Turning clockwise seen from above, this propeller gives a toy quadcopter 55 g of lift at 5,600 rpm for about 7 mN m, and has to survive hitting furniture. It sits on a drive sleeve whose top is z = 0: 3.5 mm in diameter there, widening downward by 0.5° a side over 18.3, with a flat 0.3 deep, and a 1.7 x 7 screw enters from above; a decorative cap with a 3.9 mm bore, 2.2 deep, and room above that for the screw's head, is pushed on over the screw. The arm's roof lies at z = −23.3, guard bosses reach z = −18.1 no nearer than 4.9 to the axis, the guard's rim stands at 78 radius and the next rotor 160 away; 200,000 are needed a year.

A large slow disc needs the least power, so the propeller is 135 mm across, which leaves over 10 mm to the guard's rim. Two blades keep it light. The chord falls from about 19 mm near the root to 12 at the tip, and the slope from about 27° to 15°, because the tip moves faster through the air. Blades of 0.8 to 0.9 mm in polypropylene bend when they hit something, and the tips are rounded.

The hub is 6.6 mm in diameter and 23.3 long. It covers the whole sleeve and ends 1 mm above the roof. Its tapered bore has the matching flat, so the flat carries the torque and the screw only holds the hub down.

On top stands an octagon, 4 mm over its corners. A 3.9 mm cap crushes just those corners, so it goes on easily. They overlap by only 0.1 mm, which ±0.05 on each piece could use up, so the corners and the cap's bore are each held to ±0.03. The piece is injection moulded.

CAD program (CadQuery, mm):

```python
"""Propeller A. Here z = 0 is the hub's top face, 1 mm above the top of the drive sleeve."""

import math
import cadquery as cq

CLEAR_R = 0.95
SLEEVE_D = 3.5
SLEEVE_FLAT = 0.3
PROP_R = 67.5
HUB_R, HUB_L, HUB_WEB = 3.3, 23.3, 1
LEADING_EDGE = 2.6
BLADE_ROWS = [(0.5, -15.6, 9.6, 1.1), (15, -14.8, 8.8, 0.95), (32, -12.9, 6.9, 0.89), (50, -10.9, 4.9, 0.87), (69, -8.8, 2.9, 0.86)]
BLADE_CAMBER, BLADE_CORNER_X, TIP_R = 0.05, 15, 2.5
SPIGOT_R = 2
SPIGOT_H = 2.2


def slope(degrees):
    return math.tan(math.radians(degrees))


def smooth(rows, x):
    """The value at x on a curve through rows (x, value) that never overshoots them."""
    x = min(max(x, rows[0][0]), rows[-1][0])
    rates = [(b[1] - a[1]) / (b[0] - a[0]) for a, b in zip(rows, rows[1:])]
    slopes = [rates[0], *(2 * p * q / (p + q) if p * q > 0 else 0 for p, q in zip(rates, rates[1:])), rates[-1]]
    k = min(sum(row[0] <= x for row in rows), len(rows) - 1) - 1
    (x0, a), (x1, b) = rows[k], rows[k + 1]
    t = (x - x0) / (x1 - x0)
    return a + (b - a) * t * t * (3 - 2 * t) + (x1 - x0) * t * (1 - t) * ((1 - t) * slopes[k] - t * slopes[k + 1])


def oval(point, count=8):
    """A closed smooth section through point(cos, sin) all round, beginning at its top."""
    turns = [math.tau * k / count for k in range(count)]
    points = [cq.Vector(*point(math.sin(t), math.cos(t))) for t in turns]
    return cq.Wire.assembleEdges([cq.Edge.makeSpline(points, periodic=True, parameters=list(range(count + 1)))])


def keyed_seat(top, length, play=0):
    """The tapered propeller seat with its flat, from top downward."""
    sections = []
    for z in (top, top - length):
        r = SLEEVE_D / 2 + play + (top - z) * slope(0.5)
        y = r - SLEEVE_FLAT
        x = math.sqrt(r * r - y * y)
        sections.append(cq.Workplane(origin=(0, 0, z)).moveTo(-x, y).threePointArc((0, -r), (x, y)).close().val())
    return cq.Workplane(obj=cq.Solid.makeLoft(sections, True))


def blade_middle(row, y):
    """The height of a blade's cambered middle at y."""
    _, trailing, drop, _ = row
    chord = LEADING_EDGE - trailing
    s = (LEADING_EDGE - y) / chord
    return -0.65 - drop * s + 4 * BLADE_CAMBER * chord * s * (1 - s)


hand = -1

sections = []
for row in BLADE_ROWS:
    def point(c, s):
        y = (LEADING_EDGE + row[1]) / 2 + c * (LEADING_EDGE - row[1]) / 2
        return row[0], hand * y, blade_middle(row, y) + row[3] / 2 * math.copysign(abs(round(s, 6)) ** 0.45, s)
    sections.append(oval(point, 20))
root_y = BLADE_ROWS[1][1]
tip_y = smooth([row[:2] for row in BLADE_ROWS], PROP_R)
corners = [(0, -1.8), (BLADE_CORNER_X + 1.2, root_y - 1), (PROP_R - 0.6, tip_y - 0.3), (PROP_R, LEADING_EDGE + 0.2), (0, LEADING_EDGE + 0.2)]
plan = (
    cq.Workplane()
    .polyline([(x, hand * y) for x, y in corners])
    .close()
    .extrude(HUB_L, both=True)
    .edges("|Z")
    .edges(">>X or >>X[-2]")
    .fillet(TIP_R)
)
blade = cq.Workplane(obj=cq.Solid.makeLoft(sections)).intersect(plan)

foot = HUB_R - (HUB_L - 3) * slope(0.5)
hub = (
    cq.Workplane("XZ")
    .polyline([(CLEAR_R, 0), (CLEAR_R, -HUB_L), (foot, -HUB_L), (HUB_R, -3), (HUB_R, 0)])
    .close()
    .revolve(360, (0, 0, 0), (0, 1, 0))
)
spigot = cq.Workplane().polygon(8, 2 * SPIGOT_R).extrude(SPIGOT_H).faces(">Z").edges().chamfer(0.2)
bore = cq.Workplane(origin=(0, 0, -2)).circle(CLEAR_R).extrude(SPIGOT_H + 2)

result = (
    hub.union(spigot)
    .union(blade)
    .union(blade.rotate((0, 0, 0), (0, 0, 1), 180))
    .cut(keyed_seat(-HUB_WEB, HUB_L, 0.03))
    .cut(bore)
)
```
